Between a drone's rounded fuselage and its removable right wing, this stub continues the wing's shape inward from the root face, which stands 100 mm from the centre line, to the flank 10 to 40 mm further in. The wing root has a 293 mm chord, 12% thick with 2% camber plus about 1 mm on each face, set at 2 degrees; measured aft of the main tube's axis and up from the chord plane, its leading edge is at -85 mm, a 22 mm carbon tube at 0 and 4 mm, a 12 mm one at 120 and 3.5 mm, and a connector 40 x 12 mm and 12 mm deep at 82 and 3.5 mm. Both tubes are sleeves that stay in the fuselage and end at the root face; loose joiners of 19.9 and 9.9 mm run through them into the wing. A metal tongue, 14 x 4 mm, stands 15 mm out of the wing at 30 and 4 mm with an M3 thread 10 mm from the root face, and must be locked here from above; the tubes take the lift, the stub only stops the wing sliding off, and 100 a year fly outdoors.

The outside must blend an aerofoil into a curved flank, and the inside holds four different fittings, so I sinter the stub in PA12 as one hollow piece with a 1.4 mm wall. On top, the section swells by about 3 mm toward the fuselage, which gives a soft fillet instead of a sharp corner; the hollow doesn't swell with it, so the skin there thickens to almost 4 mm. Underneath, the flank is nearer and the swell stays under 1 mm: that corner stays sharp, and needs a fillet of filler once the stub is glued on.

Both tubes are glued into bores 0.2 mm over their size, with 1.9 mm of wall round them. The tongue enters a pocket with 0.3 mm of play at each side. An M3 screw drops in from above through a 6.4 mm well and pulls nothing but the tongue, so the wing comes off with one screw.

The connector's seat is 0.5 mm larger all round. It can float there in silicone and find its other half as the wing slides home; a window behind lets the wires out. On top, the skin would thin to nothing against the fuselage, so I end it in a 0.9 mm land that adhesive fairs in.

The part in build123d (millimetres):

```python
"""Root fairing right."""

import functools
import math
from bisect import bisect
from typing import NamedTuple
from build123d import *

class Foil(NamedTuple):
    """An aerofoil section across X: leading edge, chord, thickness and camber (shares of the chord), half its depth at nose and trailing edge;
    on a curled and swept tip, its rise and how much the slants stretch it in z and y."""
    x: float
    le: float
    chord: float
    thick: float
    camber: float = 0
    nose: float = 0
    land: float = 0.7
    rise: float = 0
    stretch: float = 1
    skew: float = 1


BOND = 0.1  # glue line
SLIP = 0.3  # play of the lock tongue in its pocket
FLOAT = 0.5  # silicone in which a blind-mate connector gives
NOSE_Y, TAIL_Y, THRUST_Z = -459, 826, 222
HULL = [(NOSE_Y, 0, 146, 146), (-448, 29, 175, 116), (-430, 44, 195, 101), (-390, 61, 221, 86), (-320, 78, 249, 75), (-220, 90, 271, 70), (-100, 95, 282, 70), (20, 95, 282, 76),
        (140, 91, 274, 89), (260, 83, 261, 108), (380, 71, 250, 132), (500, 56, 244, 156), (620, 41, 242, 177), (740, 30, 244, 191), (TAIL_Y, 25, THRUST_Z + 25, THRUST_Z - 25)]
FULLNESS = 2.3  # of the sections; 2 is an ellipse
EDGE_LAND = 0.9  # a sintered edge that would run out to nothing on the shell ends in a land
LIFT_BOARD_Y = 82
WING_Z, INCIDENCE = 236, 2
NOSE_LAND = 1.05
LAND = 0.85
ROOT_X = 100
CURL_X = 1140
WING = (Foil(ROOT_X, -85, 293, 0.12, 0.02, NOSE_LAND, LAND), Foil(CURL_X, -42, 195, 0.12, 0.02, NOSE_LAND, LAND))
ROOT_FLARE = [(50, 6), (68, 2.2), (84, 0.5), (ROOT_X - 0.2, 0)]  # x, growth
SPAR, REAR_SPAR = (0, 4), (120, 3.5)  # y, z
SLEEVE_D = 22
REAR_SLEEVE_D = 12
LOCK_Y, LOCK, LOCK_OUT, LOCK_SCREW_X, LOCK_ROOF = 30, (37, 14, 4), 15, -10, 3.5
ROOT_PLUG = (40, 12, 12)
LOW = (Align.CENTER, Align.CENTER, Align.MIN)


def fair(knots, values):
    """The natural cubic spline through values, as a function."""
    n, h = len(knots), [b - a for a, b in zip(knots, knots[1:])]
    bend = [0.0] * n
    for _ in range(60):
        for i in range(1, n - 1):
            kink = (values[i + 1] - values[i]) / h[i] - (values[i] - values[i - 1]) / h[i - 1]
            bend[i] = (6 * kink - h[i - 1] * bend[i - 1] - h[i] * bend[i + 1]) / (2 * (h[i - 1] + h[i]))

    def curve(u):
        i = min(max(bisect(knots, u) - 1, 0), n - 2)
        t = (u - knots[i]) / h[i]
        return values[i] * (1 - t) + values[i + 1] * t - h[i] ** 2 * t * (1 - t) * (bend[i] * (2 - t) + bend[i + 1] * (1 + t)) / 6
    return curve


HULL_LINES = [fair([math.sqrt(row[0] - NOSE_Y) for row in HULL], [row[k] for row in HULL]) for k in (1, 2, 3)]


def hull_row(y, grow=0.0):
    """Half width, top and bottom of the fuselage at y, grow outside its skin."""
    turns = [math.radians(a) for a in range(-88, 89, 4)]
    pick = max if grow > 0 else min
    return [way * pick(way * line(math.sqrt(max(y + grow * math.sin(a) - NOSE_Y, 0))) + grow * math.cos(a) for a in turns) for line, way in zip(HULL_LINES, (1, 1, -1))]


def ring(y, half, top, bottom, mid=None, fullness=FULLNESS):
    """A full oval across Y."""
    mid = (top + bottom) / 2 if mid is None else mid
    points = []
    for k in range(24):
        c, s = -math.cos(k * math.pi / 12), math.sin(k * math.pi / 12)
        r = (abs(c) ** fullness + abs(s) ** fullness) ** (-1 / fullness)
        points.append(Vector(half * r * c, y, mid + r * s * (top - mid if s > 0 else mid - bottom)))
    return Wire([Edge.make_spline(points, periodic=True, parameters=list(range(25)))])


@functools.cache
def hull(grow=0.0):
    """The fuselage as one solid, a little longer than its shell."""
    stations = [NOSE_Y - grow + 0.4 + (TAIL_Y + 14 - NOSE_Y) * (k / 34) ** 2 for k in range(35)]
    return Solid.make_loft([ring(y, *hull_row(y, grow)) for y in stations])


def slab(x=(-2000, 2000), y=(-2000, 2000), z=(-600, 600)):
    return Solid.make_box(x[1] - x[0], y[1] - y[0], z[1] - z[0], Plane((x[0], y[0], z[0])))


def about(middle, width):
    return middle - width / 2, middle + width / 2


def rod(d, start, end):
    way = Vector(end) - Vector(start)
    return Solid.make_cylinder(d / 2, way.length, Plane(start, z_dir=way))


def at(panel, x):
    """The section of a straight panel at x."""
    root, tip = panel
    t = (x - root.x) / (tip.x - root.x)
    return Foil(*(a + (b - a) * t for a, b in zip(root, tip)))


def height(f, y, side):
    """The upper (1) or lower (-1) surface of a four-digit NACA section."""
    s = min(max((y - f.le) / f.chord, 0), 1)
    half = 5 * f.thick * (0.2969 * math.sqrt(s) - 0.126 * s - 0.3516 * s ** 2 + 0.2843 * s ** 3 - 0.1036 * s ** 4)
    mean = f.camber * (1 - ((s - 0.4) / (0.4 if s < 0.4 else 0.6)) ** 2)
    return f.rise + f.stretch * (f.chord * (mean + side * half) + side * (f.nose + (f.land - f.nose) * s))


def surface(f, side, front=None, rear=None, wall=0.0, count=16):
    """One surface of a section from front to rear, wall under the skin."""
    a, b = (math.sqrt((y - f.le) / f.chord) for y in (f.le if front is None else front, f.le + f.chord if rear is None else rear))
    points = []
    for k in range(count + 1):
        y = f.le + f.chord * (a + (b - a) * k / count) ** 2
        lean = math.hypot(1, (height(f, y + 0.1, side) - height(f, y, side)) / 0.1)
        points.append(Vector(f.x, y, height(f, y, side) - side * wall * lean))
    return Edge.make_spline(points, parameters=list(range(count + 1)))


def closed(*parts):
    """A wire through edges and points in turn, with straight lines between them."""
    ends = [(p @ 0, p @ 1) if isinstance(p, Edge) else (Vector(p), Vector(p)) for p in parts]
    edges = []
    for part, (_, end), (start, _) in zip(parts, ends, ends[1:] + ends[:1]):
        edges += [part] if isinstance(part, Edge) else []
        edges += [Edge.make_line(end, start)] if (end - start).length > 1e-6 else []
    return Wire(edges)


def outline(f, front=None, rear=None, wall=0.0):
    return closed(surface(f, 1, front, rear, wall), surface(f, -1, front, rear, wall).reversed())


def core(panel, x0, x1, front, rear, wall):
    """The room inside a panel from x0 to x1, between two shares of the chord."""
    ends = [at(panel, x) for x in (x0, x1)]
    return Solid.make_loft([outline(f, f.le + front * f.chord, f.le + rear * f.chord, wall) for f in ends], ruled=True)


def grown(f, grow):
    return f._replace(le=f.le - 2 * grow, chord=f.chord + 4 * grow, thick=f.thick + 1.2 * grow / f.chord, land=f.land + 0.5 * grow)


def point(place, x=0, y=0, z=0):
    return (place * Pos(x, y, z)).position


ON_WING = Pos(0, 0, WING_Z) * Rot(-INCIDENCE, 0, 0)
ALONG_X = Plane.YZ.location  # turns the connector's seat, so that its own Z lies along x
WING_LOCK = Pos(ROOT_X, LOCK_Y, SPAR[1])
ROOT_JOINT = Pos(ROOT_X - BOND, LIFT_BOARD_Y, REAR_SPAR[1]) * ALONG_X


def flank_x(y, z, grow=0.0):
    half, top, bottom = hull_row(y, grow)
    return half * max(1 - abs((2 * z - top - bottom) / (top - bottom)) ** FULLNESS, 0) ** (1 / FULLNESS)


def lock_pocket():
    """The slot for a lock tongue in a fairing, with the way for its screw."""
    with BuildPart() as pocket:
        with Locations((-LOCK_OUT / 2, 0, -SLIP / 2)):
            Box(LOCK_OUT + 2 * SLIP, LOCK[1] + 2 * SLIP, LOCK[2] + 2 * BOND + SLIP)
        with Locations((LOCK_SCREW_X, 0)):
            Cylinder(1.7, 2 * LOCK[2] + 4)
        with Locations((LOCK_SCREW_X, 0, LOCK[2] / 2 + LOCK_ROOF)):
            Cylinder(3.2, 30, align=LOW)
    return pocket.part


def plug_pocket(size, way):
    """The seat of one half of a connector, which floats in it, with a window behind it for the wires."""
    width, high, deep = size
    return [slab(about(0, width + 2 * FLOAT), about(0, high + 2 * FLOAT), sorted((-way, way * deep))), slab(about(0, width - 3), about(0, high - 2), sorted((0, way * (deep + 24))))]


def fairing_toe():
    """From above, the strip in which the root fairing's upper skin would run out to nothing on the fuselage."""
    flare, toe = fair(*zip(*ROOT_FLARE)), []
    for y in range(round(WING[0].le) + 5, round(WING[0].le + WING[0].chord) + 10, 6):
        x = ROOT_FLARE[1][0]
        for _ in range(8):
            spot = point(ON_WING, x, y, height(grown(at(WING, x), flare(x)), y, 1) - EDGE_LAND)
            x = flank_x(spot.Y, spot.Z, BOND)
        toe.append((x, y))
    with BuildSketch() as strip:
        with BuildLine():
            Spline(*toe)
            Polyline(toe[-1], (0, toe[-1][1]), (0, WING[0].le - 20), (toe[0][0], WING[0].le - 20), toe[0])
        make_face()
    return strip.face()


@functools.cache
def make_root_fairing_left():
    """The wing's stub on the fuselage, in the wing's frame."""
    sections, toe = [grown(at(WING, x), grow) for x, grow in ROOT_FLARE], fairing_toe()
    bosses = [rod(d + 4, (0, *spar), (ROOT_X, *spar)) for spar, d in ((SPAR, SLEEVE_D), (REAR_SPAR, REAR_SLEEVE_D))]
    bosses += [slab((0, ROOT_X), about(LOCK_Y, LOCK[1] + 4), (SPAR[1] - 8, 50)), slab((ROOT_X - 15, ROOT_X), about(LIFT_BOARD_Y, ROOT_PLUG[0] + 4), about(REAR_SPAR[1], ROOT_PLUG[1] + 4))]
    with BuildPart() as fairing:
        add(Solid.make_loft([outline(f) for f in sections]))
        add(core(WING, 40, ROOT_X - 1.8, 0.02, 0.92, 1.4).cut(*bosses), mode=Mode.SUBTRACT)
        add(ON_WING.inverse() * hull(BOND), mode=Mode.SUBTRACT)
        extrude(toe, 40, both=True, mode=Mode.SUBTRACT)  # leaves a land, which the adhesive fairs in
        add([rod(d + 2 * BOND, (0, *spar), (ROOT_X, *spar)) for spar, d in ((SPAR, SLEEVE_D), (REAR_SPAR, REAR_SLEEVE_D))], mode=Mode.SUBTRACT)
        add([WING_LOCK * lock_pocket(), *(ROOT_JOINT * pocket for pocket in plug_pocket(ROOT_PLUG, -1))], mode=Mode.SUBTRACT)
    return fairing.part


result = mirror(make_root_fairing_left(), Plane.YZ)
```
